Please design the folding half of a floor stand for a stage light. It swings inside the light's hanging yoke, and the two spread like a trestle. Measure from the swing axis and the centre plane.

Each leg turns on a fixed hub: a 16 mm core with two opposite wings, 22 mm across and 56 degrees wide, centred up and down. The leg runs between a flange at ±119.8 mm and a rubber washer whose near face is at ±122.8 mm. Folded, the part lies under the hanging yoke's bar (underside at 193 mm) and rests against a lip 23 mm behind centre that reaches down to 183 mm. Cable plugs sweep up to 170 mm.

When the light hangs, a bolt head 21 mm across and 7.5 mm deep sits at the centre under that bar. It should keep the stand shut. The stand must open forwards at least 75 degrees and stop by itself. On the ground its bar carries up to 65 N, at worst at mid-span. Outdoor use, 3,000 a year.

The hubs leave exactly 3 mm for each leg, so this is one strap of 3 mm S355 steel, laser cut, folded twice and powder coated.

The bar's top is at 188 mm. That clears the hanging yoke by 5 mm, meets the lip, and overlaps the bolt head by 2.5 mm. A 22 mm notch, open at the front edge, lets the bolt head in with the stand folded. If the stand tries to open, the notch's closed end meets the head. Behind the notch 12 mm of plate remains: 65 N at mid-span over 243 mm gives 3.9 N m, or about 219 MPa against a yield of 355.

The hub hole is the stop as well. It fits the core with 0.4 mm of play, and two teeth reach in between the wings. They meet the wings at 85 degrees, so no separate stop is needed. The legs are 32 mm wide and round at the hub, and the bar is 46 mm wide.

CAD program (OpenSCAD, mm):

```openscad
// Small yoke.

$fn = 96;

YOKE_T = 4;
STRAP_T = 3;
STRAP_HALF = 16;
BAR_HALF = 23;
CORNER_R = 9;
YOKE_X = 128.5;
SMALL_YOKE_Z = 188;
TAPER = [98, 155];
NOTCH_WIDTH = 22;
HUB_D = 22;
CORE_D = 16;
HUB_ANGLE = 56;
HUB_PLAY = 0.4;
OPENING = 85;
DRAG_GAP = 1.7;
SMALL_YOKE_X = YOKE_X - YOKE_T - DRAG_GAP;
eps = 0.01;

// Points along an arc, both ends included.
function arc(center, radius, start, end) =
    let (steps = ceil($fn * abs(end - start) / 360))
    [for (i = [0 : steps])
        let (a = start + (end - start) * i / steps)
        center + radius * [cos(a), sin(a)]];

// Extrudes a profile drawn in y and z along x, to both sides.
module extrude_x(length) {
    rotate([90, 0, 90])
        linear_extrude(length, center = true)
            children();
}

// A block from the ends of the legs up to the crossbar, seen from the front, with its two upper corners rounded.
module strap_block(half_width, top, radius, bottom = -STRAP_HALF) {
    polygon(concat(
        [[-half_width, bottom], [half_width, bottom]],
        arc([half_width - radius, top - radius], radius, 0, 90),
        arc([-half_width + radius, top - radius], radius, 90, 180)
    ));
}

// A leg seen from the side: round at its pivot, and wider toward the crossbar.
module leg_outline(top) {
    polygon(concat(
        arc([0, 0], STRAP_HALF, 180, 360),
        [
            [STRAP_HALF, TAPER[0]],
            [BAR_HALF, TAPER[1]],
            [BAR_HALF, top],
            [-BAR_HALF, top],
            [-BAR_HALF, TAPER[1]],
            [-STRAP_HALF, TAPER[0]]
        ]
    ));
}

// A slice of a disc between two angles, counted from +y toward -x.
module sector(radius, start, end) {
    polygon(concat([[0, 0]], arc([0, 0], radius, start + 90, end + 90)));
}

// Its two teeth meet the wings of the hub when the yoke is open
module swivel_hole() {
    circle(CORE_D / 2 + HUB_PLAY);
    for (turn = [0, 180])
        sector(HUB_D / 2 + HUB_PLAY, turn - HUB_ANGLE / 2 - 3, turn + HUB_ANGLE / 2 + OPENING);
}

// A clamp's M12 bolt goes in through it with the yokes folded; its head then keeps the small yoke shut while the light hangs.
module bar_notch() {
    half = NOTCH_WIDTH / 2;
    r = 5;
    polygon(concat(
        arc([0, 0], half, 180, 360),
        arc([half + r, BAR_HALF - r], r, 180, 90),
        [[half + r, BAR_HALF + 10], [-half - r, BAR_HALF + 10]],
        arc([-half - r, BAR_HALF - r], r, 90, 0)
    ));
}

t = STRAP_T;

difference() {
    intersection() {
        rotate([90, 0, 0])
            linear_extrude(2 * BAR_HALF, center = true)
                difference() {
                    strap_block(SMALL_YOKE_X, SMALL_YOKE_Z, CORNER_R + t);
                    strap_block(SMALL_YOKE_X - t, SMALL_YOKE_Z - t, CORNER_R, -STRAP_HALF - eps);
                }
        extrude_x(2 * YOKE_X) leg_outline(SMALL_YOKE_Z);
    }
    extrude_x(2 * YOKE_X) swivel_hole();
    translate([0, 0, SMALL_YOKE_Z - t - eps])
        linear_extrude(t + 2 * eps)
            bar_notch();
}
```
